- Hides a screw head in the side of a toy's leg. A repairer must be able to pick it out and put it back.
- It sits in a round recess in hard plastic. From the recess floor as datum, the recess is 9.1 mm in diameter and widens outward by 1° a side.
- The leg's outer surface lies 3.8 mm above that floor at the centre, and slopes by 0.15 mm per mm across the recess.
- The screw head stands on the floor in the middle, 4.9 mm in diameter and 2.2 mm high. The plug must not rest on it.
- It stays in when the 435 g toy falls 850 mm, and carries no other load.
- Indoor use, children of six and over; 200,000 a year.

A hard plug would need a close fit and would be difficult to get out, so I mould it in TPE and let it hold by its own squeeze. It is 9.5 mm across near its foot, which is 0.4 mm more than the recess there, and tapers slightly toward the top. A 0.3 mm chamfer at the foot leads it in.

The shape is a cup, open downward. Its 1.3 mm rim stands on the recess floor, and the hollow is 2.5 mm deep and at least 6.7 mm wide. That leaves about 0.4 mm above the screw head and, once the plug is squeezed in, some 0.8 mm round it.

The top is flat and level with the leg's surface at the centre. Because the surface slopes, one edge stands about 0.6 mm proud. I accept that, since a flat top lets the plug go in at any angle.

The part in FreeCAD (millimetres):

```python
"""Ankle plug."""

import FreeCAD as App
import Part
from FreeCAD import Vector

BOOT_SIDE = (50.6, 0, 3, 0, -0.15)
ANKLE_Z = 37.5
PLUG_D = 9
ANKLE_SEAT = 41.6
PLUG_GRIP = 0.5  # the plug is soft, and is picked out to reach its screw
AXLE_X = 10


def height(top, p):
    """top is a height, or a sloping plane: (height at u and v, u, v, rise along u, rise along v)."""
    return top[0] + top[3] * (p[0] - top[1]) + top[4] * (p[1] - top[2]) if isinstance(top, tuple) else top


def turned(profile):
    """A round body from its profile of (radius, height)."""
    points = [Vector(r, 0, h) for r, h in profile]
    face = Part.Face(Part.makePolygon(points + points[:1]))
    return face.revolve(Vector(0, 0, 0), Vector(0, 0, 1), 360)


ANKLE = (AXLE_X, ANKLE_Z)
PLUG_H = height(BOOT_SIDE, ANKLE) - ANKLE_SEAT

r = (PLUG_D + PLUG_GRIP) / 2
plug = turned([(r - 1.3, 0), (r - 0.3, 0), (r, 0.3), (r - 0.07, PLUG_H - 0.4), (r - 0.5, PLUG_H), (0, PLUG_H), (0, PLUG_H - 1.3), (r - 1.4, PLUG_H - 1.3)])

result = plug
Part.show(result)
```
